- A stepper motor stands upright with its shaft pointing down and drives a belt close above a base plate. This part carries it and lets the belt be tensioned.
- Datum: motor shaft axis; z 0 at the motor's face; x along the belt.
- Motor: NEMA 17, 42 mm square, 0.45 kg, pilot 22 mm, four M3 on 31 × 31 mm.
- Base plate: top at z -27, with two M4 threads at x ±13, y 28.
- Belt: middle at z -15, 6 mm wide, running off in the -x direction. The pulley's hub, 18 mm across, reaches up to z -4.5.
- A frame wall stands at x -23.
- Adjustment: 1.5 mm each way along x.
- Belt pull: 29 N in a stall, besides tension.
- Indoors, clean room. Sixty a year.

The base's two threads lie on one side of the motor, and the belt runs beneath it. That gives a shelf on a single leg, milled in one piece from 6061-T6 so that motor face and foot stay parallel.

The shelf is 5 mm thick. Its 22.4 mm hole centres the motor's pilot and also gives room for the top of the pulley's hub. The leg is 12 mm thick, runs the motor's full 42 mm length and is 27 mm tall. Against a 29 N pull 12 mm above the base this is ample.

Two slots, 4.5 mm wide with 3 mm of travel, run down the whole leg, so the screws are reached from above and the mount slides to tension the belt. They are deep for their width, so each is milled half from the top and half from below. At the end of its travel the mount still clears the wall by 0.5 mm.

The part in FreeCAD (millimetres):

```python
"""Lift motor mount. A shelf on a slotted leg; it slides on the base to tension the belt."""

import FreeCAD as App
import Part
from FreeCAD import Vector

CLEAR = {2: 2.4, 3: 3.4, 4: 4.5, 5: 5.5}
BASE_T = 9
LEVEL_GAP = 1
BASE_TOP = LEVEL_GAP + BASE_T
MOTOR_W = 42
MOTOR_HOLES = 31
MOTOR_PILOT = 22
MOTOR_PLATE_T, PILOT_HOLE, TENSION_TRAVEL = 5, MOTOR_PILOT + 0.4, 3
LIFT_MOTOR_Z = 37
MOTOR_LEG_Y, MOTOR_LEG_W, MOTOR_LEG_SLOTS = 28, 12, (-13, 13)


def corners(length, width=None):
    return [(u * length / 2, v * (width or length) / 2) for u in (-1, 1) for v in (-1, 1)]


def extent(span):
    return span[1] - span[0]


def block(u, v, depth):
    """A block between two limits each way, from z = 0 down."""
    return Part.makeBox(extent(u), extent(v), depth, Vector(u[0], v[0], -depth))


def motor_face(depth):
    """NEMA 17 pilot and screw holes, from z = 0 down."""
    holes = [Part.makeCylinder(PILOT_HOLE / 2, depth, Vector(0, 0, -depth))]
    for x, y in corners(MOTOR_HOLES):
        holes.append(Part.makeCylinder(CLEAR[3] / 2, depth, Vector(x, y, -depth)))
    return holes


def slot(x, y, travel, width, depth):
    """A slot along x, from z = 0 down."""
    x0, x1, r = x - travel / 2, x + travel / 2, width / 2
    outline = Part.Wire([
        Part.LineSegment(Vector(x0, y - r, 0), Vector(x1, y - r, 0)).toShape(),
        Part.Arc(Vector(x1, y - r, 0), Vector(x1 + r, y, 0), Vector(x1, y + r, 0)).toShape(),
        Part.LineSegment(Vector(x1, y + r, 0), Vector(x0, y + r, 0)).toShape(),
        Part.Arc(Vector(x0, y + r, 0), Vector(x0 - r, y, 0), Vector(x0, y - r, 0)).toShape(),
    ])
    return Part.Face(outline).extrude(Vector(0, 0, -depth))


length, leg = (-MOTOR_W / 2, MOTOR_W / 2), (MOTOR_LEG_Y - MOTOR_LEG_W / 2, MOTOR_LEG_Y + MOTOR_LEG_W / 2)
leg_depth = LIFT_MOTOR_Z - BASE_TOP

mount = block(length, (-MOTOR_W / 2, leg[1]), MOTOR_PLATE_T)
mount = mount.fuse(block(length, leg, leg_depth)).removeSplitter()
mount = mount.cut(motor_face(MOTOR_PLATE_T))
mount = mount.cut([slot(x, MOTOR_LEG_Y, TENSION_TRAVEL, CLEAR[4], leg_depth) for x in MOTOR_LEG_SLOTS])

result = mount.removeSplitter()
Part.show(result)
```
